This mast stands on the steel base plate at the back of a cleaning robot and holds the charging contacts and two cameras. Heights are from the plate's top, on the robot's mid-plane. The contact block, 96 × 56 mm, sits on the rear face at 159 mm with two M4 screws 44 mm apart, one above the other; its two studs, 50 mm apart side by side, need access from the front with 17 mm washers. A pipe clip takes one M4 screw at 224 mm, on the front. One camera, with screws 72 mm apart, looks straight back at 424 mm. A second, with the same screws, sits at 643 mm, 35 mm further forward, and looks 11 degrees upward. Cables run up the mast.

If the robot backs into its dock at full drive, the contacts take 600 N. The yearly need is 1,500, for damp indoor use.

Backing into the dock gives 600 N × 159 mm = 95 N m at the foot. A flat strip 112 mm wide in 3 mm sheet would see about 550 MPa and fold. With a 24 mm flange bent along each edge the same sheet sees about 100 MPa, so the lower part is a channel. It is laser-cut and bent from S235, welded to the plate and powder coated.

The contact block fits between the flanges, and a 76 × 26 mm window behind it lets the studs, washers and cable lugs through. Above the contacts there is little load, so the flanges stop at 394 mm and a flat tongue 90 mm wide goes on. One bend of 11 degrees at 464 mm sets the upper camera's angle and brings it forward. All screws go into M4 threads in the 3 mm sheet, which spares loose nuts, and pairs of slots take the cable ties.

CAD program (build123d, mm):

```python
"""Rear mast, in the robot's coordinates: z = 0 is the floor, the base plate's top is at z = 226, and the robot's front is toward -Y."""

import math
from build123d import *

X, Y, Z = (1, 0, 0), (0, 1, 0), (0, 0, 1)
SIDES = (1, -1)  # left, right
CUT = Mode.SUBTRACT
THIN = 1.9
SHEET = 3.04
PLATE = 4.76
THICK = 6.35
BEND_R = {THIN: 2, SHEET: 4, PLATE: 6}
WINDOW_Z = 914
LOW_SLIT_Z = 600
REAR_SLIT_Z = 650
DOCK_Z = 385
DOCK_SCREWS = 44
FRAME_Z = 226
UNDER_Z = FRAME_Z - THICK
STAND_X = 153
FACE_X = STAND_X + SHEET
BULKHEAD_Y = -286
MAST_Y, MAST_HALF, MAST_BEND_Z, MAST_LEAN, MAST_REACH = 246, 56, 690, 11, 182
BOWDEN_AT = (252, -112)
RELEASE_Z = 490
RELEASE_GRIP = 52
CLEAN_PORTS = {"strainer": (-185, 486, 20), "float": (-136, 630, 20), "union": (-198, 800, 20)}  # y, z, thread
WASTE_PORTS = {"strainer": (0, 525, 20), "float": (34, 832, 20)}


def at(origin, z=Z, x=None):
    """A place whose z axis points along z."""
    return Location(Plane(origin, x_dir=x or (Y if abs(Vector(z).X) > 0.7 else (Vector(X) - Vector(z).normalized() * Vector(z).normalized().X)), z_dir=z))


def on_side(side, x, y, z):
    """A place on a face that looks to that side; its y axis points up."""
    return at((side * x, y, z), (side, 0, 0), (0, side, 0))


def on_front(x, z, y=BULKHEAD_Y, lean=0):
    return Pos(x, y, z) * Rot(90 - lean, 0, 0)


def on_back(x, z, y, lean=0):
    return Pos(x, y, z) * Rot(0, 0, 180) * Rot(90 - lean, 0, 0)


def spot(place, x=0, y=0, z=0):
    return tuple((place * Pos(x, y, z)).position)


def grid(a, b=0):
    return [(i * a / 2, j * b / 2) for i in (SIDES if a else (0,)) for j in (SIDES if b else (0,))]


FLIP = Rot(180, 0, 0)
CAMERA_HOLES = grid(72)
SHORT_POST = 16
LONG_POST = 70
CAMERAS = [on_front(0, WINDOW_Z, BULKHEAD_Y - SHORT_POST), on_back(0, REAR_SLIT_Z, MAST_Y + SHEET),
           on_back(0, MAST_BEND_Z, MAST_Y + SHEET / 2, MAST_LEAN) * Pos(0, MAST_REACH, SHEET / 2), on_front(0, LOW_SLIT_Z, BULKHEAD_Y - LONG_POST)]  # ahead, dock, back, low
UNITS = {
    "Computer-1": ("bulkhead", on_front(0, 715), grid(150, 134)),
    "Router-1": ("bulkhead", on_front(-20, 530), grid(116)),
    "Traction drive-1": ("right", on_side(-1, FACE_X, 55, 530), grid(164, 70)),
    "Contactor-1": ("right", on_side(-1, FACE_X, -75, 492), grid(0, 66)),
    "Logic breaker-1": ("right", on_side(-1, FACE_X, -140, 506) * Rot(0, 0, 90), grid(92)),
    "Tool breaker-1": ("right", on_side(-1, FACE_X, 12, 411), grid(92)),
    "Minus bar-1": ("right", on_side(-1, FACE_X, -90, 375), grid(92)),
    "Pump-1": ("bar", on_side(1, FACE_X + SHEET, WASTE_PORTS["strainer"][0] + 35, 365), grid(36, 66)),
    "Pump-2": ("left", on_side(1, FACE_X, CLEAN_PORTS["strainer"][0] + 25, 365), grid(36, 66)),
    "Water valve-1": ("left", on_side(1, FACE_X, CLEAN_PORTS["strainer"][0] - 40, 480), [(-18, 14), (-18, -14)]),
    "Release base-1": ("left", on_side(1, FACE_X, BOWDEN_AT[1], RELEASE_Z), grid(40)),
    "Lever switch-1": ("left", on_side(1, FACE_X, BOWDEN_AT[1], RELEASE_Z + RELEASE_GRIP), [(-40, 0), (20, 0)]),
    "Lidar-1": ("base", Pos(0, -380, FRAME_Z), grid(76)),
    "Bumper switch-1": ("base", Pos(160, -335, FRAME_Z), grid(0, 48)),
    "Main switch-1": ("base", Pos(-192, 152, FRAME_Z), grid(0, 62)),
    "Main fuse-1": ("base", Pos(-231, -74, FRAME_Z), grid(72)),
    "Loudspeaker-1": ("base", Pos(-238, -146, FRAME_Z), grid(0, 72)),
}


def bridges(letter, sheet, *places):
    return {f"{letter}{k}": (sheet, place) for k, place in enumerate(places, 1)}


def outside(side, y, z, turn=0):
    return on_side(side, FACE_X, y, z) * Rot(0, 0, turn)


def inside(side, y, z):
    return on_side(-side, -STAND_X, y, z)


def on_base(x, y, turn=0):
    return Pos(x, y, FRAME_Z) * Rot(0, 0, turn)


TIES = {
    **bridges("B", "base", on_base(-208, 60), Pos(56, 100, UNDER_Z) * FLIP * Rot(0, 0, 90), on_base(-105, -190, 90), on_base(0, -245, 90), on_base(100, -200, 110),
              on_base(212, -175, 90), on_base(-218, -272), on_base(220, -122), on_base(218, -272), on_base(40, 122, 90), on_base(-245, 35)),
    **bridges("R", "right", outside(-1, 83, 385), outside(-1, 113, 385), outside(-1, -185, 500), outside(-1, -185, 350), outside(-1, 10, 650, 90), outside(-1, 115, 650, 90),
              inside(-1, 131, 592), inside(-1, 131, 340), outside(-1, -232, 400, 90), outside(-1, -235, 490),
              *[outside(-1, y, 712, 90) for y in (-228, -60, 110)], inside(-1, 131, 860), outside(-1, -225, 345, -45), inside(-1, -15, 383) * Rot(0, 0, 90)),
    **bridges("L", "left", *[outside(1, y, 735, 90) for y in (-230, -110, 100)], inside(1, 131, 860), outside(1, -32, 620), outside(1, -5, 735, 90), outside(1, -200, 610)),
    **bridges("F", "bulkhead", on_front(-125, 400) * Rot(0, 0, 90),
              *[on_front(*p) for p in ((40, 295), (115, 315), (-115, 315), (15, 475), (-110, 490), (-110, 620), (135, 470), (135, 630), (128, 830), (53, 560),
                                       (-138, 460), (-138, 560), (85, 475))], on_front(-78, 474) * Rot(0, 0, 90)),
    **bridges("N", "mast", on_front(10, 315, MAST_Y), CAMERAS[2] * Pos(28, -90)),
}


def rounds(d, z0, z1, places=((0, 0),), mode=Mode.ADD, d1=None):
    """A cylinder, or a cone from d to d1, along the z axis of each place."""
    with Locations(*[(p if isinstance(p, Location) else Pos(*p)) * Pos(0, 0, (z0 + z1) / 2) for p in places]):
        if d1:
            Cone(d / 2, d1 / 2, z1 - z0, mode=mode)
        else:
            Cylinder(d / 2, z1 - z0, mode=mode)


def holes(d, z0, z1, places=((0, 0),)):
    rounds(d, z0, z1, places, CUT)


def prism(sketch, z0, z1, plane=Plane.XY, mode=Mode.ADD, taper=0):
    plane = Plane(plane) if isinstance(plane, Location) else plane
    extrude(plane.offset(z0) * sketch, abs(z1 - z0), dir=plane.z_dir * math.copysign(1, z1 - z0), taper=taper, mode=mode)


def outline(points, radius=0):
    """A polygon; a third number rounds that corner otherwise."""
    area = sum(a[0] * b[1] - b[0] * a[1] for a, b in zip(points, [*points[1:], points[0]]))
    with BuildSketch(mode=Mode.PRIVATE) as sketch:
        Polygon(*[tuple(p[:2]) for p in (points if area > 0 else points[::-1])], align=None)
        for x, y, *own in points:
            if r := (own[0] if own else radius):
                fillet(sketch.vertices().sort_by_distance((x, y, 0))[0], r)
    return sketch.sketch


def mirrored(half):
    return [*half, *[(-p[0], *p[1:]) for p in half[::-1]]]


def pad(w, h, r, x=0, y=0):
    """A rounded rectangle."""
    with BuildSketch(mode=Mode.PRIVATE) as sketch:
        with Locations((x, y)):
            if 2 * r < min(w, h):
                RectangleRounded(w, h, r)
            elif w == h:
                Circle(w / 2)
            else:
                SlotOverall(max(w, h), min(w, h), rotation=90 * (h > w))
    return sketch.sketch


def folded(points, t):
    """The section of a bent sheet whose middle line runs through the points."""
    line = [Vector(p) for p in points]
    ways = [(b - a).normalized() for a, b in zip(line, line[1:])]
    edges = {1: [], -1: []}
    for point, before, after in zip(line, [ways[0], *ways], [*ways, ways[-1]]):
        mitre, turn = Vector(Z).cross(before + after) / (1 + before.dot(after)), before.cross(after).Z
        for side, edge in edges.items():
            corner = point + mitre * (side * t / 2)
            edge.append((corner.X, corner.Y, 0 if abs(turn) < 1e-6 else BEND_R[t] + t * (turn * side < 0)))
    return outline(edges[1] + edges[-1][::-1])


def channel(half, floor, top, t):
    """A U section by its outside sizes."""
    middle = floor + math.copysign(t / 2, top - floor)
    return folded(mirrored([(half - t / 2, top), (half - t / 2, middle)]), t)


def unit_holes(sheet):
    """Tapped holes for the units on that sheet, and the slots beside its tie bridges."""
    if places := [place * Pos(*p) for host, place, pattern in UNITS.values() if host == sheet for p in pattern]:
        holes(4, -THICK, 0, places)
    if slots := [place * pad(6.4 if sheet == "base" else 4, 9, 4, x) for host, place in TIES.values() if host == sheet for x in (-6.5, 6.5)]:
        extrude(Sketch([slot.face() for slot in slots]), -THICK, mode=CUT)


with BuildPart() as mast:
    prism(channel(MAST_HALF, MAST_Y, MAST_Y + 24, SHEET), FRAME_Z, 620)
    prism(folded([(MAST_Y + SHEET / 2, 600), (MAST_Y + SHEET / 2, MAST_BEND_Z), spot(CAMERAS[2], 0, 13, -SHEET / 2)[1:]], SHEET), -45, 45, Plane.YZ)
    holes(4, -SHEET, 0, [camera * Pos(*p) for camera in CAMERAS[1:3] for p in CAMERA_HOLES])
    holes(4, -SHEET, 0, [on_front(0, 450, MAST_Y)] + [on_front(x, DOCK_Z + z, MAST_Y) for x, z in grid(0, DOCK_SCREWS)])
    prism(pad(76, 26, 12, 0, DOCK_Z), -MAST_Y - 5, -MAST_Y + 1, Plane.XZ, CUT)
    unit_holes("mast")

result = mast.part
```
